A rail cart's box beam has upright side plates under the deck. One side plate is made in two lengths, and this is the shorter one. Distances are from the cart's middle and from the deck's underside.
- It runs from the joint at 270 mm to the beam's end plate at 2,462 mm. The joint must carry full strength and can be welded from both faces.
- The deck is welded along its top. A bottom flange lies 483 mm down, as far as 1,820 mm.
- From there outward a bent bearing seat takes over. Its top face is 265 mm down, and its bend has a 55 mm outside radius.
- An M20 bolt comes up through the seat at 2,113 mm, 5 mm outside this plate's mid-plane, and stands 35 mm above it. Its nut, 30 across flats, is fitted from the side.
- A sheet box hangs on two M8 bolts. One of them is in this plate, at 380 mm, 300 mm down.
- The bearing pushes up with 64 kN.
- 40 a year.

The outline follows the neighbours: 483 mm deep in the middle, 265 mm over the bearing seat, with a 55 mm inside corner that fits the seat's bend. I laser-cut it from 20 mm S355.

The seat bolt comes up where the plate stands, so the lower edge needs a window. It runs from 2,045 to 2,150 mm and is 45 mm high, which clears the 35 mm bolt end and lets a spanner reach the nut. Its upper corners have 10 mm radii. That leaves 220 mm of plate, and 64,000/(220 x 20) = 15 MPa of shear.

The joint edge is bevelled from both faces down to a 4 mm land, 4.6 mm back at each face. With the same edge on the other length, the weld can fill the whole thickness. The box bolt has an M8 thread straight in the plate, so no nut is needed inside the beam.

CAD program (OpenSCAD, mm):

```openscad
// Web end.

$fn = 96;

DECK_T = 20;
DECK_Z = 650;
TOP = DECK_Z - DECK_T;
FLANGE_R = 225;
AXLE_Y = 1975;
AXLE_Z = FLANGE_R;
WEB_T = 20;
// butt weld in the right outer web, bevelled from both faces
SPLICE_Y = -270;
SPLICE_LAND = 4;
SPLICE_ANGLE = 60;
SOLE_T = 12;
SOLE_Z = 135;
END_Y = 2474;
END_T = 12;
BEAM_END = END_Y - END_T;
WEB_H = TOP - SOLE_Z - SOLE_T;
SEAT_UP = 125;
SEAT_SIDE = 140;
SEAT_T = 15;
SEAT_R = 40;
SEAT_Z = AXLE_Z + SEAT_UP;
SEAT_Y = AXLE_Y - SEAT_SIDE;
LEG_BACK = SEAT_Y - SEAT_T;
NOSE_H = TOP - SEAT_Z - SEAT_T;
WINDOW_FROM = 2045;
WINDOW_TO = 2150;
WINDOW_H = 45;
WINDOW_R = 10;
PBOX_Y = -270;
PBOX_Z = 360;
PBOX_BOLT_Y = 110;
PBOX_BOLT_Z = 30;

eps = 0.1;

// Rectangle between two opposite corners, low and high, with rounded corners.
module rounded_rect(low, high, r) {
    offset(r = r) offset(delta = -r)
        translate(low) square(high - low);
}

module web_outline() {
    seat_r = SEAT_R + SEAT_T;
    difference() {
        translate([-BEAM_END, -WEB_H]) square([BEAM_END, WEB_H]);
        // room for the seat, below the nose
        rounded_rect([-BEAM_END - seat_r - eps, -WEB_H - seat_r - eps],
                     [-LEG_BACK, -NOSE_H], seat_r);
        // window, open at the bottom of the nose
        rounded_rect([-WINDOW_TO, -NOSE_H - 2 * WINDOW_R],
                     [-WINDOW_FROM, WINDOW_H - NOSE_H], WINDOW_R);
    }
}

// Everything beyond the splice, with the bevels of the weld.
module splice_cut() {
    half = WEB_T / 2 + eps;
    run = (half - SPLICE_LAND / 2) / tan(SPLICE_ANGLE);
    rotate([90, 0, 0])
        linear_extrude(height = 2 * (WEB_H + eps), center = true)
            polygon([
                [SPLICE_Y - run, -half],
                [eps, -half],
                [eps, half],
                [SPLICE_Y - run, half],
                [SPLICE_Y, SPLICE_LAND / 2],
                [SPLICE_Y, -SPLICE_LAND / 2]
            ]);
}

difference() {
    linear_extrude(height = WEB_T, center = true) web_outline();
    splice_cut();
    translate([PBOX_Y - PBOX_BOLT_Y, PBOX_Z - PBOX_BOLT_Z - TOP, 0])
        cylinder(r = 4, h = WEB_T + 2 * eps, center = true);  // M8
}
```
